Where a drone's landing leg meets the flat underside of its body, this part holds the leg at 21.5° from upright, leaning outward. Taking the point where the leg's axis meets the body as datum, the 18 mm tube begins 18 mm down that axis and has a 3.4 mm fore-and-aft hole 38 mm down; M4 screws come through the body 9.5 mm inboard and 1 mm outboard, each 10.5 mm to either side, and reach up to 7.5 mm out of it, within an opening in the skin that is 36 mm wide and starts 20 mm inboard. The body's plate, on which the part bears, ends 7.7 mm outboard. A hard landing pushes up with 206 N at the skid, 414 mm down the leg, in wet fields and among farm chemicals, and a year's production takes 1,200.

The landing load stands 152 mm outboard of the datum. The foot reaches past the body's plate and tips about the plate's edge, 7.7 mm outboard, so the screws hold 206 × 0.144 = 30 N m. Shared over the four screws by their distance from that edge, that pulls about 0.75 kN on each inboard one, which M4 threads in 6061-T6 hold easily.

The foot is a wedge, 34 mm wide, that turns the 21.5° into a flat seat. It is some 20 mm deep inboard and thins to 8 mm outboard. The blind threads therefore sit in the thick part, where there is metal for 8.7 mm of thread and the drill's run-out.

Below it a 25 mm boss takes the tube in a bore of 18.2 mm, 32 mm deep, with a lead-in. Two flats, 23 mm apart, give the cross bolt's head and nut a square seat.

I mill it in two set-ups: boss and bore along the leg's axis, then the sloping face and its threads on an angle plate. The cross hole is drilled afterwards, from one of the flats. The part is anodised against the spray.

The model, in CadQuery:

```python
"""Leg socket: a wedge under the body, and a boss that takes the leg. Origin where the leg's axis meets the body, Z up along the leg, X outboard."""

import math
import cadquery as cq


def sin(degrees):
    return math.sin(math.radians(degrees))


def cos(degrees):
    return math.cos(math.radians(degrees))


def tan(degrees):
    return math.tan(math.radians(degrees))


BOTH = (-1, 1)
PITCH = {3: 0.5, 4: 0.7, 5: 0.8, 6: 1.0}  # ISO metric coarse
CLEAR = {3: 3.4, 4: 4.5}
SEAT_PLAY = 0.2
LEG_SPLAY = 21.5
LEG_D = 18
FOOT_IN, FOOT_OUT, FOOT_W, FOOT_T, BOSS_D, BOSS_AF, BOSS_L = 17, 13, 34, 13, 25, 23, 50
LEG_SEAT, LEG_BOLT = 18, 38
FOOT_SCREW_X, FOOT_SCREW_Y = (-9.5, 1), 10.5
FOOT_SCREWS = [(x, s * FOOT_SCREW_Y) for x in FOOT_SCREW_X for s in BOTH]
FOOT_SCREW_D, FOOT_SCREW_DEPTH = 4, 8.7
LEAD_IN = 0.4

slope = tan(LEG_SPLAY)
foot = (
    cq.Workplane("XZ")
    .polyline([(-FOOT_IN, -FOOT_T), (FOOT_OUT, -FOOT_T), (FOOT_OUT, -FOOT_OUT * slope), (-FOOT_IN, FOOT_IN * slope)])
    .close()
    .extrude(FOOT_W / 2, both=True)
    .edges("|Z")
    .fillet(4)
)

# A bore with a lead-in
boss = (
    cq.Workplane("XY", origin=(0, 0, -BOSS_L))
    .placeSketch(cq.Sketch().circle(BOSS_D / 2).rect(BOSS_D, BOSS_AF, mode="i"))
    .extrude(BOSS_L - FOOT_T)
    .cut(cq.Workplane("XY", origin=(0, 0, -BOSS_L)).circle((LEG_D + SEAT_PLAY) / 2).extrude(BOSS_L - LEG_SEAT))
    .faces("<Z")
    .edges(cq.selectors.RadiusNthSelector(0))
    .chamfer(LEAD_IN)
)

# A blind thread's core hole runs three pitches further.
seat = cq.Plane(origin=(0, 0, 0), xDir=(cos(LEG_SPLAY), 0, -sin(LEG_SPLAY)), normal=(sin(LEG_SPLAY), 0, cos(LEG_SPLAY)))
pitch = PITCH[FOOT_SCREW_D]
threads = cq.Workplane(seat).pushPoints(FOOT_SCREWS).circle(FOOT_SCREW_D / 2).extrude(-FOOT_SCREW_DEPTH)
cores = cq.Workplane(seat).pushPoints(FOOT_SCREWS).circle((FOOT_SCREW_D - pitch) / 2).extrude(-(FOOT_SCREW_DEPTH + 3 * pitch))
leg_bolt = cq.Workplane("XZ", origin=(0, 0, -LEG_BOLT)).circle(CLEAR[3] / 2).extrude(BOSS_AF, both=True)

result = foot.union(boss).cut(threads).cut(cores).cut(leg_bolt)
```
